- Wipes dust and chips off a hardened steel rail ahead of the rollers of a robot carriage, at up to 1.45 m/s.
- Datum, seen along the rail: y = 0 is the rail's outer edge, outward positive; z = 0 is its top. The rail is 30 mm thick. Rollers use the outer 30 mm of its top and underside, and the outer edge itself.
- Behind the wiper is a flat cast lug, covering y = 6 to 55 and z = 0 to 35. In front is a sheet guard covering y = -30 to 57 and z = -47 to 35, cut out 3 mm clear of the rail.
- Two M6 screws at y = 16 and 40, z = 17, pass through sleeves 10 mm in diameter and 5 mm long, which hold guard and lug apart.
- It is a wear part, changed on site with a hex key.
- 800 a year, plus spares.

Felt holds fine dust and bears lightly on a hardened rail without scoring it. The piece is 82 × 82 mm, cut from 6 mm sheet on a steel-rule die, which makes outline, slot and holes in one stroke.

A slot open to the inside wraps the rail's outer edge. It is cut 0.4 mm small on top, side and underside, so the felt presses on all three running faces. It reaches 30 mm in from the edge, the full width of the roller track.

The 10 mm holes fit over the sleeves. Since the sleeves are 5 mm long, the guard squeezes the felt against the lug by 1 mm and then stops, however hard the screws are turned. Beyond the lug nothing stands behind the felt, so there only its own stiffness holds it against the rail's drag when it runs ahead of the rollers. The outer side ends at y = 52, 5 mm inside the guard's fold.

CAD program (build123d, mm):

```python
"""Wiper. y is measured from the middle of the track and z from the floor; the brief's zero, the rail's outer edge and top, lies at y = 330, z = 265."""

from collections import namedtuple
from build123d import *

FOOT_T = 15
BEAM_H = 200
DECK_Z = FOOT_T + BEAM_H  # top of the bed, under the rail's seat
SEAT_T = 20
SEAT_Z = DECK_Z + SEAT_T
RAIL_IN = 230
RAIL_W = 100
RAIL_T = 30
RAIL_OUT = RAIL_IN + RAIL_W
RAIL_Z = SEAT_Z + RAIL_T
LUG_Y = 385
LUG_Z = (265, 300)
GUARD_T = 3
GUARD_Z = 218
WIPER_T = 6
WIPER_Y = 300
GUARD_SCREW_Y, GUARD_SCREW_Z = (346, 370), 282
SLEEVE_D = 10
WIPER_BITE = 0.4
COARSE = {4: 0.7, 5: 0.8, 6: 1, 8: 1.25, 10: 1.5, 12: 1.75, 16: 2, 20: 2.5}
Bore = namedtuple("Bore", "at along d depth kind through sink pitch", defaults=("drill", True, 0, 0))


def core_hole(h):
    """Diameter and depth of the drill that comes before a tap or reamer."""
    if h.kind == "tap":
        pitch = h.pitch or COARSE[h.d]
        return round(h.d - pitch + 0.01, 1), h.depth + 3 * pitch
    return (h.d - (0.5 if h.d > 13 else 0.2), h.depth) if h.kind == "ream" else (h.d, h.depth)


def drilled(holes):
    """What the holes take away; blind ones end in the drill's point."""
    cutters = []
    for h in holes:
        core, deep = core_hole(h)
        mouth = [(h.sink / 2, 0), (h.d / 2, (h.sink - h.d) / 2)] if h.sink else [(h.d / 2, 0)]
        end = [] if h.through or core == h.d else [(core / 2, z) for z in sorted({h.depth, deep})]
        rim = [(0, 0), *mouth, (h.d / 2, h.depth), *end, (0, h.depth if h.through else deep + 0.3 * core)]
        cutters.append(Plane(h.at, z_dir=h.along).location * Solid.revolve(Face(Wire.make_polygon([(r, 0, z) for r, z in rim])), 360, Axis.Z))
    return cutters


def outline(plane, points):
    """A closed sketch through points (u, v), or (u, v, radius) for a rounded corner."""
    anticlockwise = sum(a[0] * b[1] - b[0] * a[1] for a, b in zip(points, points[1:] + points[:1])) > 0
    with BuildSketch(plane) as sketch:
        with BuildLine():
            Polyline([p[:2] for p in points[::1 if anticlockwise else -1]], close=True)
        make_face()
        for u, v, *radius in points:
            if radius:
                fillet(sketch.vertices().sort_by_distance((u, v, 0))[0], radius[0])
    return sketch.sketch


def box(u0, u1, v0, v1, *radius):
    return [(u0, v0, *radius), (u1, v0, *radius), (u1, v1, *radius), (u0, v1, *radius)]


GUARD_HOLES = [(y, GUARD_SCREW_Z) for y in GUARD_SCREW_Y]


def rail_slot(gap):
    return box(WIPER_Y - 1, RAIL_OUT + gap, SEAT_Z - gap, RAIL_Z + gap)


with BuildPart() as wiper:
    extrude(outline(Plane.YZ, box(WIPER_Y, LUG_Y - GUARD_T, GUARD_Z, LUG_Z[1])), WIPER_T)
    extrude(outline(Plane.YZ, rail_slot(-WIPER_BITE)), WIPER_T, mode=Mode.SUBTRACT)
    add(drilled([Bore((0, y, z), (1, 0, 0), SLEEVE_D, WIPER_T) for y, z in GUARD_HOLES]), mode=Mode.SUBTRACT)

result = wiper.part
```
